The raised middle of a robot's cover drops to a lower tail. An upright wall closes that drop and holds two hand controls. 300 a year.

Coordinates: x across, y rearward from the drive axle, z above the floor.
- Back face at y 368. The wall stands on the tail's top at z 195 and meets a lid's underside at z 243.5; tail and lid are cut to suit it.
- The side covers, with outer faces at x ±313, stop short of the back. The wall turns the corners and meets them; where the seam lies is open.
- An emergency stop button at x 245 and a push button at x −245, both at z 220, are 22 mm panel fittings. The larger has a 36 mm bezel and a nut 25 mm across flats behind.
- People strike the stop button with the palm, and brush past the corners.
- All joints are welded and ground flush.

People brush past these corners, so I round them to 25 mm outside rather than fold them sharp. The wall carries the round itself and runs 5 mm straight beyond it. The seams to the side covers then lie at y 338 on flat metal, where they are easy to weld and grind.

The sheet is 1.5 mm aluminium 5052, the same as its neighbours, so one welding setting does for all. It is a strip 48.5 mm high, laser-cut with both 22.3 mm holes and then rolled at the corners.

The 36 mm bezel fits between tail and lid with 5.5 mm to spare below the lid. At x 245 it ends 25 mm before the corner begins, so fitting and nut both sit on a flat face. Lid and tail are welded along both long edges, close to the buttons. They stop the thin sheet from giving under a palm.

The part in CadQuery (millimetres):

```python
"""Hump wall."""

import cadquery as cq

HALF_W = 313
SKIN = 1.5  # sheet thickness
TAIL_Z = 195
HUMP_Z = 245
HUMP_Y, HUMP_R = 368, 25
HUMP_SEAM_Y = HUMP_Y - HUMP_R - 5
BUTTON_HOLE = 22.3  # IEC 60947-5-1
HUMP_BUTTON_X, HUMP_BUTTON_Z = 245, 220  # stop button and push button, one on each side
SIDES = (-1, 1)


def rounded_block(half_w, back_y, radius):
    """A block from the seam to the back, with its two upright back edges rounded."""
    return (
        cq.Workplane("XY", origin=(0, HUMP_SEAM_Y, TAIL_Z))
        .box(2 * half_w, back_y - HUMP_SEAM_Y, HUMP_Z - SKIN - TAIL_Z, centered=(True, False, False))
        .edges("|Z and >Y")
        .fillet(radius)
    )


wall = rounded_block(HALF_W, HUMP_Y, HUMP_R).cut(
    rounded_block(HALF_W - SKIN, HUMP_Y - SKIN, HUMP_R - SKIN)
)

buttons = (
    cq.Workplane("XZ", origin=(0, HUMP_Y, 0))
    .pushPoints([(i * HUMP_BUTTON_X, HUMP_BUTTON_Z) for i in SIDES])
    .circle(BUTTON_HOLE / 2)
    .extrude(5)
)

result = wall.cut(buttons)
```
